- Closes the filling hole on top of a glycol-filled gauge, and is its safety vent: in a burst it must fly out upwards before the window gives way at about 2 bar.
- Hole: 14 mm, in the 0.6 mm wall of a cylinder 100 mm across. Over the hole's width the wall curves down by 0.5 mm.
- Must be tight in transit, any way up. Once the gauge is installed, the fitter opens a small air vent with a pair of cutters, leaving the plug in place.
- Pushed in by hand from outside, after filling.
- Room inside: a tube coil begins 4.5 mm below the top of the wall's outer face. Room outside: the front ring's edge is 14 mm from the hole's axis.
- -10 to 50 °C.
- Make 20,000 a year.

The plug has to hold a liquid but let go at a low pressure, so it is a soft snap fit in nitrile rubber, which withstands glycol. Compression moulding suits it, as the small barb strips out of the mould.

The neck is 14.4 mm across and seals by its squeeze in the 14 mm hole. It is 1.1 mm long: 0.6 mm of wall plus 0.5 mm of curve. Below it a barb reaches 0.8 mm beyond the hole's edge. Its upper side is a ramp, not a square step, and the skirt is hollow, so pressure can fold it inwards and slide it out. I estimate release at 0.7 bar, a push of 154 mm² × 0.07 MPa = 11 N; samples must prove it.

The skirt reaches 2.7 mm down, which clears the coil. A 17 mm flange stops the plug from being pushed through.

On top stands a 5.5 mm spike with a 2 mm blind hole that ends 2.5 mm below the tip. Snipping the spike below that end opens the vent.

The model, in build123d:

```python
"""Fill plug. Also the blow-out: the thin skirt slips its ramp below 1 bar. Snipping the spike vents the case. Drawn unsqueezed."""

from build123d import *

PLUG_HOLE = 14
SQUEEZE = 0.2
PLUG_H, SPIKE_D, SPIKE_H = 7, 4, 3.5
PLUG_D, PLUG_T, PLUG_NECK_L, PLUG_BARB, PLUG_RAMP, VENT_D = 17, 1.5, 1.1, 0.8, 0.8, 2

hole, neck = PLUG_HOLE / 2, PLUG_HOLE / 2 + SQUEEZE
crest, end = -PLUG_NECK_L - PLUG_RAMP, -PLUG_NECK_L - 2 * PLUG_RAMP
with BuildPart() as plug:
    with BuildSketch(Plane.XZ) as section:
        Polygon((VENT_D / 2, 0), (neck - PLUG_T, 0), (neck - PLUG_T, end), (hole - SQUEEZE, end), (hole + PLUG_BARB, crest),
                (neck, -PLUG_NECK_L), (neck, 0), (PLUG_D / 2, 0), (PLUG_D / 2, PLUG_T),
                (SPIKE_D / 2, PLUG_T), (SPIKE_D / 2, PLUG_H - SPIKE_H), (0.25, PLUG_H), (0, PLUG_H),
                (0, PLUG_H - SPIKE_H + 1), (VENT_D / 2, PLUG_H - SPIKE_H), align=None)
        fillet(section.vertices().sort_by_distance((PLUG_D / 2, PLUG_T))[0], 1)
        fillet(section.vertices().sort_by_distance((SPIKE_D / 2, PLUG_H - SPIKE_H))[0], 6)
    revolve()

result = plug.part
```
